The rotor of a small stepper motor is built on this shaft, which also drives the customer's pinion. Positions run back from the mounting face.

- Free end: 4 mm (0 to -0.013), standing 14.5 mm out of the face.
- Two ball bearings, 4 mm bore, 4 mm wide, centred at 2.7 and 34.75 mm, tight on the shaft. The front one comes on over the free end, which it must not scratch.
- Two steel cores, 9.8 mm long, hole 4.02 mm (+0.035), at 7.4 to 17.2 and 20.25 to 30.05 mm, held without a key.
- Between them a brittle ring magnet, 3 mm thick, hole 4.6 mm. It must take no assembly force, and its flux must not be shorted.
- Loose spacers, hole 4.1 mm, between cores and bearings.
- The rotor is ground on this shaft, for an air gap of 0.06 mm.
- Loads: 4.4 N sideways at the tip, 19.6 mN m.
- 50,000 a year.

The magnet decides the material: it surrounds the shaft, so magnetic steel would short it. Stainless 303 is non-magnetic and turns well. Strength is no issue, with 4.4 × 17.2 / 6.28 = 12 MPa at the front bearing.

A collar of 4.5 mm in the middle stops both cores. It is 3.05 mm long, 0.05 mm more than the magnet, so the press closes on steel. It is also the bar's size, so little is turned away.

The cores grip knurled bands of 4.08 mm over the crests, nominally 0.06 mm tight, and pass the 4 mm bearing seats freely. Short cones lead them on. Grooves of 3.9 mm beside the collar let knurl and grinding wheel run out.

The free end is ground to 3.99 mm, so the front bearing slides over it and tightens only on its seat. Centre holes in both ends carry the shaft while its seats, and later the rotor, are ground on one axis.

The model, in FreeCAD:

```python
"""Shaft. z = 0 lies in the mounting face, +z toward the free end: places behind the face are negative."""

import math
import FreeCAD as App
import Part
from FreeCAD import Vector

FRONT_L = 5.6
SHEET = 0.35
STATOR_SHEETS = 75
CORE_SHEETS = 28
MAGNET_T = 3
MAGNET_PLAY = 0.05  # the collar is this much longer, so that the press never loads the magnet
SHAFT_D = 4
SHAFT_OUT = 14.5  # from the mounting face
SHAFT_CHAMFER = 0.35
CENTRE_D = 2  # mouth of the 60 degree centre holes
CENTRE_BORE = (1, 1.9)  # their pilot hole (DIN 332 A): across, and deep
SHAFT_TAIL = 0.5  # past the rear bearing
SEAT_D = SHAFT_D  # js5 under the inner rings: 0.0035 tight on average, 0.0095 at most
END_D = SHAFT_D - 0.01  # 3.987 to 3.992 on the free end, which the front bearing passes without force
SEAT_OVER = 0.1  # past the front bearing
RUN_OUT_D = 3.9  # between that seat and the free end, inside the cap
RUN_OUT_W = 0.8
COLLAR_D = 4.5  # both cores are pressed up to it
GROOVE_W = 0.7  # run-out on each side of the collar
KNURL_D = 4.08  # over the crests, which are ground to size after knurling
KNURL_LEAD_IN = 0.5  # a cone from the bearing seat up to the crests
BEARING_W = 4
SPACER_L = 2.7
STACK_L = STATOR_SHEETS * SHEET
CORE_L = CORE_SHEETS * SHEET
COLLAR_L = MAGNET_T + MAGNET_PLAY
ROTOR_L = 2 * CORE_L + COLLAR_L
MIDDLE = -FRONT_L - STACK_L / 2
ROTOR_BACK = MIDDLE - ROTOR_L / 2
ROTOR_FRONT = MIDDLE + ROTOR_L / 2
COLLAR_BACK = MIDDLE - COLLAR_L / 2
COLLAR_FRONT = MIDDLE + COLLAR_L / 2
SHAFT_BACK = ROTOR_BACK - SPACER_L - BEARING_W - SHAFT_TAIL
SEAT_FRONT = ROTOR_FRONT + SPACER_L + BEARING_W + SEAT_OVER
END_FROM = SEAT_FRONT + RUN_OUT_W


def tan(degrees):
    return math.tan(math.radians(degrees))


def section(points):
    """Half of a turned shape, as (radius, z), ready to revolve about z."""
    corners = [Vector(x, 0, z) for x, z in points]
    return Part.Face(Part.makePolygon(corners + corners[:1]))


r, seat, knurl, groove, collar, c = END_D / 2, SEAT_D / 2, KNURL_D / 2, RUN_OUT_D / 2, COLLAR_D / 2, SHAFT_CHAMFER
shaft = section([(0, SHAFT_BACK), (seat - c, SHAFT_BACK), (seat, SHAFT_BACK + c), (seat, ROTOR_BACK - KNURL_LEAD_IN),
                 (knurl, ROTOR_BACK), (knurl, COLLAR_BACK - GROOVE_W), (groove, COLLAR_BACK - GROOVE_W), (groove, COLLAR_BACK),
                 (collar, COLLAR_BACK), (collar, COLLAR_FRONT),
                 (groove, COLLAR_FRONT), (groove, COLLAR_FRONT + GROOVE_W), (knurl, COLLAR_FRONT + GROOVE_W), (knurl, ROTOR_FRONT),
                 (seat, ROTOR_FRONT + KNURL_LEAD_IN), (seat, SEAT_FRONT), (groove, SEAT_FRONT), (groove, END_FROM), (r, END_FROM),
                 (r, SHAFT_OUT - c), (r - c, SHAFT_OUT), (0, SHAFT_OUT)]).revolve(Vector(0, 0, 0), Vector(0, 0, 1), 360)
bore, depth = CENTRE_BORE[0] / 2, CENTRE_BORE[1]
for end, inward in ((SHAFT_BACK, 1), (SHAFT_OUT, -1)):  # centre holes
    hole = [(0, 0), (CENTRE_D / 2, 0), (bore, (CENTRE_D / 2 - bore) / tan(30)), (bore, depth - bore / tan(59)), (0, depth)]
    profile = section([(x, end + inward * z) for x, z in hole])
    shaft = shaft.cut(profile.revolve(Vector(0, 0, 0), Vector(0, 0, 1), 360))

result = shaft
Part.show(result)
```
